Two timbers a year carry a small working deck inside a steel tower, just above fresh water, and one pattern should serve both sides. Measured from the tower's end face, a timber must fit between 80 and 1520 mm; steel hangers support it from below at 335 and 1305 mm, and on one side also at 118.5 and 1481.5 mm, with their screws 50 mm outside the timber's centre line. The deck panels are screwed down at 170, 440, 530, 930 and 1340 mm, a hose clip's M6 bolt passes through one timber at 515 mm, 20.5 mm off the centre line, and a person of 1500 N may stand anywhere on the deck.

Wood takes screws anywhere and is cheap in single pieces, so I use planed pine, ordered as treated C24 for the damp. It is sawn to length and drilled.

The section lies flat, 145 wide and 40 mm high, which keeps the deck low. Between the main hangers, 970 mm apart, 1500 N gives 1500 × 970 / 4 / 38,667 = 9.4 MPa. At the longer overhang, 240 mm, it is 9.3 MPa, or just under 10 with the pilot holes. C24 has a characteristic bending strength of 24 MPa.

The length is 1410 mm, which leaves 15 mm at each end for the end hangers and for fitting.

Pilot holes of 2.8 mm stand in two rows, 50 mm either side of the centre line, from above and below. Both rows are drilled throughout, so the same timber fits left or right.

The model, in CadQuery:

```python
"""Deck bearer."""

import cadquery as cq

TOWER_W, TOWER_L = 800, 1600
LEG = 80
STRAP_SCREW = 78.5
TIMBER_W, TIMBER_H = 45, 40
PLANK_W = 145  # the bearers, of treated C24: 1500 N at mid-span or on a corner bends them to 9.4 MPa
PLANK_ROWS = [s * (PLANK_W - TIMBER_W) / 2 for s in (-1, 1)]
DECK_X = 96
DECK_START = 95
DECK_BEARER_L = TOWER_L - 2 * DECK_START
STRAP_Y = (335, 1305)  # the main hangers, from the tower's end face
NEAR_SCREW_Y = (170, 440)
FAR_SCREW_Y = (530, 930, 1340)
PILOT_D = 2.8
DECK_CLIP_AT = (148, 515)
CLEAR = {3: 3.4, 4: 4.5, 5: 5.5, 6: 6.6, 8: 9}

BEARER_X = (DECK_X + PLANK_W / 2, TOWER_W - DECK_X - PLANK_W / 2)
END_STRAP_Y = (LEG / 2 + STRAP_SCREW, TOWER_L - LEG / 2 - STRAP_SCREW)


def make_deck_bearer():
    above = [(x, y) for x in NEAR_SCREW_Y + FAR_SCREW_Y for y in PLANK_ROWS]
    below = [(x, y) for x in STRAP_Y + END_STRAP_Y for y in PLANK_ROWS]
    bottom = cq.Workplane("XY")
    top = cq.Workplane("XY", origin=(0, 0, TIMBER_H))
    return (
        cq.Workplane("XY", origin=(DECK_START, 0, 0))
        .box(DECK_BEARER_L, PLANK_W, TIMBER_H, centered=(False, True, False))
        .copyWorkplane(top)
        .pushPoints(above)
        .hole(PILOT_D, 32)
        .copyWorkplane(bottom)
        .pushPoints(below)
        .circle(PILOT_D / 2)
        .cutBlind(28)
        .copyWorkplane(top)
        .pushPoints([(DECK_CLIP_AT[1], BEARER_X[0] - DECK_CLIP_AT[0])])
        .hole(CLEAR[6])
    )


result = make_deck_bearer()
```
